Turning at 75 rpm, this vertical screw must raise a robot's deck at 5 mm/s and hold it when the power is off; at worst it bears 5.9 kN downward and takes 10.8 N m, in a dusty hall with grease, and 600 are needed a year. Heights are from the top of two 7202 bearings (bore 15, 22 mm deep together), which sit below that datum with a 6 mm spacer and a 5 mm M15 x 1 lock nut under them. A toothed pulley of 12 mm bore hangs from 34 to 60 mm below the datum, the bearings' cover has a 22 mm bore, and a bronze nut 40 mm long, cut to suit the screw, travels with its lower face from 25 to 78 mm above in service.

Speed fixes the lead: 5 mm/s at 75 rpm is 4 mm a turn. Tr20 x 4 passes the 22 mm cover, and its lead angle of 4 degrees lies below the friction angle of greased bronze, so the load cannot turn it back.

I turn it from C45, bearing end first, then cut the thread against a centre.

- A 20 mm collar, 8 high, rests on the upper bearing and takes the thrust.
- A 15 mm neck above it gives the threading tool its run-out. There the thrust makes 5,900 / 177 = 33 MPa.
- The thread covers 20 to 123 mm. Its ends are chamfered by 2.5 mm, past the root, so no turn ends in a feather edge.
- Below the bearing seat come a relief groove and the M15 x 1 thread.
- An 11.98 mm spigot with a 4 mm keyseat drives from the pulley. Full torque gives about 32 MPa there, before the keyseat's notch.

The model, in CadQuery:

```python
"""Lead screw."""

import math
import cadquery as cq

LEAD_IN, ROOT = 0.5, 0.4  # chamfers at fits; how far the groove's cutting section reaches past the crest
FLOOR_Z = 25
FLOOR_T = 5
FLOOR_TOP = FLOOR_Z + FLOOR_T
SCREW_D = 20
SCREW_LEAD = 4
SCREW_TOP = 215
THREAD_H, THREAD_ROOT, THREAD_ANGLE = 2.25, 1.4, 30  # groove of screw and nut: 0.14 of backlash
THREAD_CHAMFER = 2.5  # at both ends of the trapezoidal thread, past the root, so that no turn ends in a feather edge
PULLEY_TOP = 58
PULLEY_L = 26
PULLEY_BORE = 12
PULLEY_PLAY, RELIEF_D, RELIEF_W = 0.02, 13.4, 2
KEY_W, KEY_L, KEY_DEPTH, KEY_Z = 4, 20, 2.5, 46.5  # DIN 6885
PILLAR_L = 34
BEAM_Z = FLOOR_TOP + PILLAR_L
BEAM_T = 28
BEARING_BORE = 15
BEARING_W = 11
BEAM_TOP = BEAM_Z + BEAM_T
BEARING_Z = BEAM_TOP - 2 * BEARING_W
SPACER_T = BEARING_Z - BEAM_Z


def tan(angle):
    return math.tan(math.radians(angle))


def turned(*corners):
    """A body of revolution about z, from corners (radius, z)."""
    return cq.Workplane("XZ").polyline(corners).close().revolve(360, (0, 0), (0, 1))


def screw_stations():
    """Heights on the lead screw from its bearing shoulder: lower end, pulley shoulder, journal's end, collar's top, thread's start, top."""
    return PULLEY_TOP - PULLEY_L + 3 - BEAM_TOP, PULLEY_TOP - BEAM_TOP, -2 * BEARING_W - SPACER_T / 2, 8, 20, SCREW_TOP - BEAM_TOP


def trapezoidal_groove(body, crest, way, low, high):
    """Cuts a right-handed groove from the radius of the crest, inward (-1) or outward (1); it crosses +x at z = low."""
    root, mouth = crest + way * THREAD_H, crest - way * ROOT
    wide = THREAD_ROOT / 2 + (THREAD_H + ROOT) * tan(THREAD_ANGLE / 2)
    path = cq.Wire.makeHelix(SCREW_LEAD, SCREW_LEAD, crest)
    turn = (
        cq.Workplane("XZ")
        .polyline([(root, -THREAD_ROOT / 2), (mouth, -wide), (mouth, wide), (root, THREAD_ROOT / 2)])
        .close()
        .sweep(path, isFrenet=True)
    )
    for k in range(math.ceil((high - low) / SCREW_LEAD)):
        body = body.cut(turn.translate((0, 0, low + k * SCREW_LEAD)), clean=False)
    return body


end, pulley, journal, collar, start, top = screw_stations()
r, seat, spigot = SCREW_D / 2, BEARING_BORE / 2, (PULLEY_BORE - PULLEY_PLAY) / 2
screw = turned((0, end), (spigot - LEAD_IN, end), (spigot, end + LEAD_IN), (spigot, pulley), (seat - LEAD_IN, pulley), (seat, pulley + LEAD_IN),
               (seat, journal - RELIEF_W), (RELIEF_D / 2, journal - RELIEF_W), (RELIEF_D / 2, journal), (seat, journal), (seat, 0),
               (r, 0), (r, collar), (seat, collar), (seat, start), (r, start + THREAD_CHAMFER), (r, top - THREAD_CHAMFER), (r - THREAD_CHAMFER, top), (0, top))
keyway = (
    cq.Workplane("YZ", origin=(PULLEY_BORE / 2, 0, KEY_Z - BEAM_TOP))
    .slot2D(KEY_L, KEY_W, 90)
    .extrude(-KEY_DEPTH)
)
screw = screw.cut(keyway)
screw = trapezoidal_groove(screw, r, -1, start - SCREW_LEAD, top + SCREW_LEAD / 2)

result = screw
```
